The rear casters of a mobile robot hang under steel rocker beams, and the caster's plate is much wider than the beam. Something has to join them; 600 a year.

Use the caster's swivel axis as datum. Its plate is 62 × 62 mm and 3 mm thick, with four holes for M6 × 12 screws on a 48 mm square, put in from below. The plate must lie flat. The beam is 20 mm wide, and its centreline runs 16 mm to one side of the swivel axis. Its flat sole is 48 mm long, centred on the caster, and lies 10 mm above the caster's plate. It has room for two M6 threads on its centreline, 24 mm apart.

The wheel trails the swivel axis by 16 mm, to any side. Expect up to 500 N from it when the arm stops hard. Indoor floors, sometimes wet from cleaning.

A flat plate fills the 10 mm between beam and caster, so I cut it by laser from S235 with the caster's own outline, 62 × 62 mm with 6 mm corners, and zinc plate it against damp.

Four M6 threads on the 48 mm square take the caster. Ten millimetres of steel give its screws their full 9 mm of engagement. The two screws to the beam sit 16 mm off centre and are countersunk from below, so their heads stay under the surface and the caster's plate lies flat.

With the wheel swivelled outward, its 500 N act 22 mm outside the beam's edge, and the screws sit 10 mm inside it. Each so holds 500 × 22 / 10 / 2 = 550 N, which is little for M6. Even the full 16 N m about the beam's centreline gives only about 28 MPa across the countersinks, where 35 mm of width remain. Thread length and screw heads set the thickness, not strength.

CAD program (CadQuery, mm):

```python
"""Caster pad."""

import cadquery as cq

CLEAR = {6: 6.6}
SINK = 2.28  # countersink for ISO 10642, in diameters
CASTER_PLATE, CASTER_HOLES = 62, 48
REAR_CASTER_AT = (166, 232)
PAD_THICK, PAD_SCREWS_APART = 10, 24
SWING_THICK = 20
SWING_X = 140 + SWING_THICK / 2
PAD_SCREWS = [(SWING_X - REAR_CASTER_AT[0], side * PAD_SCREWS_APART / 2) for side in (-1, 1)]

pad = (
    cq.Workplane("XY")
    .box(CASTER_PLATE, CASTER_PLATE, PAD_THICK, centered=(True, True, False))
    .edges("|Z")
    .fillet(6)
    .faces("<Z")
    .workplane(origin=(0, 0, 0))
    .rect(CASTER_HOLES, CASTER_HOLES, forConstruction=True)
    .vertices()
    .hole(6)
    .faces("<Z")
    .workplane(origin=(0, 0, 0))
    .pushPoints(PAD_SCREWS)
    .cskHole(CLEAR[6], SINK * 6, 90)
)

result = pad
```
